This piece drives one end of a pool cleaner's floor brush and is also its bearing. The owner must be able to pull it straight out, outward, to change the brush.

On the brush's axis, with outward positive from our gear datum:

- The driving gear has 31 teeth, module 1.5, 20°, profile shift −0.25. It lies 33 mm away, from 12.7 to 20.5.
- A plain bush with a 16 mm bore sits from −12.5 to −0.5.
- The brush tube starts at −14 and goes inward, with a hexagon bore of 12.3 mm across flats.
- A fixed pin enters from outside to 14. It is 8.9 mm at its tip and 9.1 mm at 20.5, and serves as the outer bearing. It stands on the brush cap, whose inner face lies at 21 and which the owner unscrews first.
- The housing leaves a radius of 13 mm round the gear.

The brush runs at 143 rpm. If it jams, the motor puts 1.26 N m into it. Sandy pool water, no grease; 10,000 a year.

The centre distance leaves 13 teeth. So few would be undercut, so I shift the profile by +0.25, which matches the driver's −0.25. A jam puts 1.26 / 0.00975 = 129 N on 7.8 mm of tooth, about 37 MPa at the root. Acetal takes that, runs wet without grease and hardly swells.

Gear, journal and hexagon are one piece, and each is larger than the next one inward, so it slides out in one pull. The journal tapers from 15.8 to 15.6 mm in the bush, which leaves grit 0.2 to 0.4 mm. The hexagon is 18 mm long and 11.8 mm across flats at its tip, so it finds the tube easily.

The stub is hollow to keep the walls even. The wide part of the hollow, about 9.5 mm at its mouth, doubles as the bearing for the fixed pin. The pin carries the gear right under its teeth and the bush carries it beside them, so it cannot tilt out of mesh.

The part in CadQuery (millimetres):

```python
"""Brush gear."""

import math
import cadquery as cq

THICK = 3
DRAFT = 1
PLAY = 0.3  # wet plastic journals pass grit
HEX = 12  # across the flats, gear to brush
FACE, GEAR_X, PRESSURE, BACKLASH = 12, 164, math.radians(20), 0.4
BRUSH_T = 13
BRUSH_MODULE, BRUSH_SHIFT, STEP_UP_FACE = 1.5, 0.25, (12.7, 20.5)  # module of the pair, shift of this gear, and where its driver's teeth lie
BUSH_BORE = 16
BUSH_L = 12
BRUSH_BUSH_X = 162.5
JOURNAL = BUSH_BORE - PLAY
STUB_BORE = 9.4


def slope(angle):
    return math.tan(math.radians(angle))


def polar(r, angle):
    return r * math.cos(angle), r * math.sin(angle)


def post(d, root, tip, draft=DRAFT):
    """A round boss or core pin along z: d across at its tip, wider at its root."""
    high = abs(tip - root)
    way = cq.Vector(0, 0, math.copysign(1, tip - root))
    return cq.Workplane(obj=cq.Solid.makeCone(d / 2 + high * slope(draft), d / 2, high, cq.Vector(0, 0, root), way))


def hexagon(flats, root, tip, draft=0.5):
    """A hexagon spigot or socket, flats across at its tip."""
    corners = 1 / math.cos(math.radians(30))
    return (
        cq.Workplane("XY")
        .workplane(offset=root)
        .polygon(6, (flats + 2 * abs(tip - root) * slope(draft)) * corners)
        .workplane(offset=tip - root)
        .polygon(6, flats * corners)
        .loft(ruled=True)
    )


def root_r(teeth, module, shift=0):
    return module * (teeth / 2 - 1.25 + shift)


def toothed(teeth, start, end, module, shift=0):
    """Involute teeth along z, drafted toward their end; a tooth lies on +x."""
    pitch = module * teeth / 2
    base, root, tip = pitch * math.cos(PRESSURE), root_r(teeth, module, shift), pitch + (1 + shift) * module
    involute = lambda r: math.tan(math.acos(base / r)) - math.acos(base / r)
    half = lambda r: (module * (math.pi + 4 * shift * math.tan(PRESSURE)) - BACKLASH) / (4 * pitch) + involute(pitch) - involute(max(r, base))
    at = lambda r, side, k: polar(r, 2 * math.pi * k / teeth + side * half(r))
    foot = max(base, root + 0.4 * module)
    middle = (foot + tip) / 2
    profile = cq.Workplane("XY", origin=(0, 0, start)).moveTo(*at(foot, -1, 0))
    for k in range(teeth):
        profile = (
            profile.threePointArc(at(middle, -1, k), at(tip, -1, k))
            .lineTo(*at(tip, 1, k))
            .threePointArc(at(middle, 1, k), at(foot, 1, k))
        )
        for s in (-1, 1):
            profile = profile.lineTo(*polar(root, 2 * math.pi * (k + 0.5) / teeth + s * 0.425 * module / root))
        if k < teeth - 1:
            profile = profile.lineTo(*at(foot, -1, k + 1))
    return profile.close().extrude(end - start, taper=0.5)


def brush_stub(top):
    """Journal and hexagon spigot, from top downward; z = 0 is the gear datum, and +z points outward."""
    journal = BRUSH_BUSH_X - BUSH_L - 0.2 - GEAR_X
    return post(JOURNAL - 0.1, top, journal, draft=0.5).union(hexagon(HEX - 0.2, journal, journal - 18))


def stub_core():
    """The pin of the brush cap runs in its mouth."""
    end, step = STEP_UP_FACE[1], BRUSH_BUSH_X - BUSH_L + THICK - GEAR_X
    return post(STUB_BORE - 0.8, end + 1, step, draft=0.8).union(post(6, step + 1, step - 18))


start = FACE - 0.5
result = (
    toothed(BRUSH_T, start, STEP_UP_FACE[1], BRUSH_MODULE, BRUSH_SHIFT)
    .union(brush_stub(start))
    .cut(stub_core())
)
```
